The belt drive at the back of a robot's elbow needs a cover. It also has to support the end of a tube that turns with the forearm.

Datum: the flat rear face of the motor plate and the axis of the large pulley; y left, z up.
- The plate reaches from 46 mm right of the axis to 148 mm left, about ±46 mm high at the axis and ±38 mm at the left end.
- It has M4 threads at (−38, 0), (58, ±33.5) and (140, 0).
- Pulleys and shaft ends reach 15 mm behind the face. Round the large pulley the belt's back runs 31.4 mm from the axis; the motor's pulley, Ø42, sits at (110, 0) and shifts 1.5 mm either way to tension the belt.
- The tube, Ø25, lies on the axis and turns ±190° in a plain bush that is pressed into the cover: Ø28, 6.5 mm long, with a collar outside.
- Customers knock the elbow against things. Splash-proof, IP54.
- 300 a year; no tool above 5,000 dollars.

A knocked cover must not dent into the belt or push the tube's bush off line. Folded sheet would need a welded ring for the bush, and a die costs too much, so I sand cast it in A356 and face the rim.

It follows the plate's outline and is 24 mm deep. With a 3.5 mm crown the room inside is 20.5 mm, which leaves 5.5 mm behind the shaft ends. The sides have 2.5° of draft and a rounded edge at the crown.

Each of the four screws has an 11 mm wide boss that runs into the side wall, so the sand has no thin gap to fill. With straight sides, 20.5 mm deep, the bosses would tear the sand when the pattern is lifted out, so they have 1.5° of draft and narrow from 11 mm at the crown to 9.7 mm at the rim. The heads are sunk to 13 mm above the rim; an M4 × 20 then has 7 mm in the plate. The bush's Ø28 hole is bored through the crown, and the cover can settle on the tube before its screws are tightened. The rim is laid on liquid gasket, as bare metal would let splashes in. The bush has no lip, so a spray test must still show whether its 0.1 mm gap round the tube is tight enough for IP54.

The part in CadQuery (millimetres):

```python
"""J4 belt cover. x points forward: the rim lies at x = 84 and the crown at x = 60. The large pulley's axis is at y = 0, z = 200."""

import math
import cadquery as cq

FOREARM_OFFSET = 200
CLEAR = {3: 3.4, 4: 4.5, 5: 5.5, 6: 6.6, 8: 9, 10: 11, 12: 13.5, 16: 18}
COUNTERBORE = {3: 6, 4: 8, 5: 10, 6: 11, 8: 15, 10: 18, 12: 20}
DRAFT = 1.5

J4_ENDS = (96, 297)
J4_AXIS = (0, FOREARM_OFFSET)
WING, WING_END, WING_HALF = 12, 148, 38
WING_HUB = 46
WING_SLOPE = (WING_HUB + 2 - WING_HALF) / (WING_END + WING_HUB)
WING_COVER_SCREWS = [(-38, FOREARM_OFFSET), (58, FOREARM_OFFSET + 33.5), (58, FOREARM_OFFSET - 33.5), (140, FOREARM_OFFSET)]
WING_COVER = 24
GUARD_BEARING = (28, 8, 35, 1.5)
COVER_WALL = 3.5
COVER_EDGE = 8
COVER_GRIP, COVER_BOSS = 13, 11  # under the heads of its screws


def wing_outline(by=0):
    """The outline about the pulley's axis as (z, y), smaller by that much all round."""
    shift = by * math.hypot(1, WING_SLOPE)
    back, front = -WING_HUB + by, WING_END - by
    back_half = WING_HUB + 2 - WING_SLOPE * by - shift
    front_half = WING_HALF + WING_SLOPE * by - shift
    return (
        cq.Sketch()
        .polygon([(-back_half, back), (back_half, back), (front_half, front), (-front_half, front), (-back_half, back)])
        .vertices("<Y")
        .fillet(WING_HUB - 1 - by)
        .reset()
        .vertices(">Y")
        .fillet(12 - by)
        .reset()
    )


def cover_outside(face, crown):
    """A cover as cast, with stock under its rim."""
    return (
        cq.Workplane("ZY", origin=(face + 2, *J4_AXIS))
        .placeSketch(wing_outline())
        .extrude(face + 2 - crown, taper=DRAFT + 1)
        .faces("<X")
        .edges()
        .fillet(COVER_EDGE)
    )


def cover_core(face, crown, screws):
    """The room under a cover; each screw has a boss that runs into the wall, and narrows toward the rim by the draft."""
    core = (
        cq.Workplane("ZY", origin=(face + 2, *J4_AXIS))
        .placeSketch(wing_outline(COVER_WALL + 0.5))
        .extrude(face + 2 - crown - COVER_WALL, taper=DRAFT + 1)
        .faces("<X")
        .edges()
        .fillet(COVER_EDGE - COVER_WALL)
    )
    lug = (
        cq.Sketch()
        .push([((20 - COVER_BOSS / 2) / 2, 0)])
        .rect(20 + COVER_BOSS / 2, COVER_BOSS)
        .reset()
        .vertices()
        .fillet(COVER_BOSS / 2 - 0.5)
        .reset()
    )
    # each lug points squarely at the nearest wall
    side = math.pi / 2 - math.atan(WING_SLOPE)
    for at, angle in zip(screws, (math.pi, side, -side, 0)):
        plane = cq.Plane(origin=(crown, *at), xDir=(0, math.cos(angle), math.sin(angle)), normal=(1, 0, 0))
        core = core.cut(cq.Workplane(plane).placeSketch(lug).extrude(face + 3 - crown, taper=DRAFT))
    return core


face = J4_ENDS[0] - WING
crown = face - WING_COVER

part = cover_outside(face, crown).cut(cover_core(face, crown, WING_COVER_SCREWS))

# Machines away what stands beyond the rim
part = part.cut(cq.Workplane("YZ", origin=(face, *J4_AXIS)).rect(2000, 2000).extrude(60))

result = (
    part.copyWorkplane(cq.Workplane("ZY", origin=(crown, 0, 0)))
    .pushPoints([(z, y) for y, z in WING_COVER_SCREWS])
    .cboreHole(CLEAR[4], COUNTERBORE[4], WING_COVER - COVER_GRIP)
    .copyWorkplane(cq.Workplane("ZY", origin=(crown, *J4_AXIS)))
    .pushPoints([(0, 0)])
    .hole(GUARD_BEARING[0], 6)
)
```
